Play in the four-point bearing of a hand-turned indexing table has to be set in steps of 0.02 mm or less, by a ring that presses down the upper half of the split inner ring (Ø143 to Ø152 mm). Heights count from that half's top face: the plate carries an M142×1 thread from 1 to 4.5 mm, is Ø140 mm above it, and holds a lock screw on a Ø136 mm circle, whose Ø8 × 1.8 mm head lies on the plate at 4.9 mm; the fixture's face is at 7 mm, the fixed outer ring (bore Ø156 mm) ends at 2.5 mm, and a rubber lip of Ø158.6 mm rubs at about 5 mm. Through this ring the plate passes 4 kN of downward load and 300 Nm of tilting to the bearing, in dry halls; 200 are needed a year.

On a thread of 1 mm pitch, 60 notches give steps of 1/60 = 0.017 mm. I turn the ring from C45, mill the notches and zinc-plate it.

Each notch is Ø8.2 mm, so the lock screw's head fits with 0.1 mm a side. It is 2 mm deep, and its floor lies 0.2 mm under the head: the screw tightens on the plate and only keeps the ring from turning. Down load and tilting give at most 4000 / (π × 142) + 4 × 300,000 / (π × 142²) = 28 N per mm of circumference, which 3 mm of engaged thread bears easily.

A Ø149.5 mm nose presses on the bearing half. Above it the ring widens to Ø159 mm, covers the outer ring's bore with a 0.5 mm gap, and gives the rubber lip its running face.  Two Ø3 mm spanner holes sit midway between notches; in line with one they would break into it.

CAD program (build123d, mm):

```python
"""Adjusting ring."""

import math
from build123d import *

RING_THREAD = (142, 1)
EDGE = 0.5
SMALL_EDGE = 0.25
DRILL_POINT = 140
UNDER_FLUSH = 0.3  # heads and adjusting ring lie so far under the fixture's face
HEIGHT = 62
PLATE_H = 20
SHOULDER_H = 3
PLATE_Z = HEIGHT - PLATE_H
BALL_Z = 50
RACE_Z = PLATE_Z + SHOULDER_H
ADJUSTER_D, ADJUSTER_BORE_D = 159, 141
NOTCHES, NOTCH_CIRCLE_D, NOTCH_D, NOTCH_DEPTH = 60, 136, 8.2, 2
SPANNER_CIRCLE_D, SPANNER_HOLE_D, SPANNER_ANGLE = 147, 3, 24
ADJUSTER_NOSE_D, ADJUSTER_NOSE_H, ADJUSTER_THREAD_L, SPANNER_DEPTH = 149.5, 3, 5.5, 3
LOCK_ANGLE = -15
ADJUSTER_Z = 2 * BALL_Z - RACE_Z
ADJUSTER_H = HEIGHT - UNDER_FLUSH - ADJUSTER_Z
ON_BASE = (Align.CENTER, Align.CENTER, Align.MIN)
HANGING = (Align.CENTER, Align.CENTER, Align.MAX)


def tan(angle):
    return math.tan(math.radians(angle))


def from_below(z=0):
    """A face that looks down, for holes drilled upward."""
    return Location((0, 0, z), (180, 0, 0))


def half_section(*points):
    """The (radius, z) outline of a turned shape."""
    with BuildSketch(Plane.XZ) as section:
        with BuildLine():
            Polyline(*points, close=True)
        make_face()
    return section.sketch


def rims(shape, diameter, z):
    """The circular edges of that diameter at that height."""
    return [e for e in shape.edges().filter_by(GeomType.CIRCLE) if abs(2 * e.radius - diameter) < 1e-4 and abs(e.arc_center.Z - z) < 1e-4]


def plain_hole(d, depth, edge=SMALL_EDGE, lead_angle=45):
    """A hole with a chamfered mouth, at the current locations."""
    with BuildPart(mode=Mode.PRIVATE) as cutter:
        revolve(half_section((0, 0), (d / 2 + edge, 0), (d / 2, -edge / tan(lead_angle)), (d / 2, -depth), (0, -depth)), Axis.Z)
    add(cutter.part, mode=Mode.SUBTRACT)


def drilled_hole(d, depth):
    """A hole that ends in the drill's point, at the current locations."""
    with BuildPart(mode=Mode.PRIVATE) as cutter:
        revolve(half_section((0, 0), (d / 2, 0), (d / 2, -depth), (0, -depth - d / 2 / tan(DRILL_POINT / 2))), Axis.Z)
    add(cutter.part, mode=Mode.SUBTRACT)


def spanner_hole():
    plain_hole(SPANNER_HOLE_D, SPANNER_DEPTH)
    drilled_hole(SPANNER_HOLE_D, SPANNER_DEPTH)


# Presses the upper race on the balls; the lock screw's head holds it by one of its notches
with BuildPart() as ring:
    Cylinder(ADJUSTER_NOSE_D / 2, ADJUSTER_H, align=ON_BASE)
    with Locations((0, 0, ADJUSTER_H)):
        Cylinder(ADJUSTER_D / 2, ADJUSTER_H - ADJUSTER_NOSE_H, align=HANGING)
    chamfer(rims(ring, ADJUSTER_D, ADJUSTER_H), EDGE)
    Hole(ADJUSTER_BORE_D / 2)
    with Locations(from_below()):
        plain_hole(RING_THREAD[0], ADJUSTER_THREAD_L)
    with BuildSketch(Plane.XY.offset(ADJUSTER_H)), PolarLocations(NOTCH_CIRCLE_D / 2, NOTCHES, LOCK_ANGLE):
        Circle(NOTCH_D / 2)
    extrude(amount=-NOTCH_DEPTH, mode=Mode.SUBTRACT)
    with Locations((0, 0, ADJUSTER_H)), PolarLocations(SPANNER_CIRCLE_D / 2, 2, SPANNER_ANGLE):
        spanner_hole()

result = ring.part
```
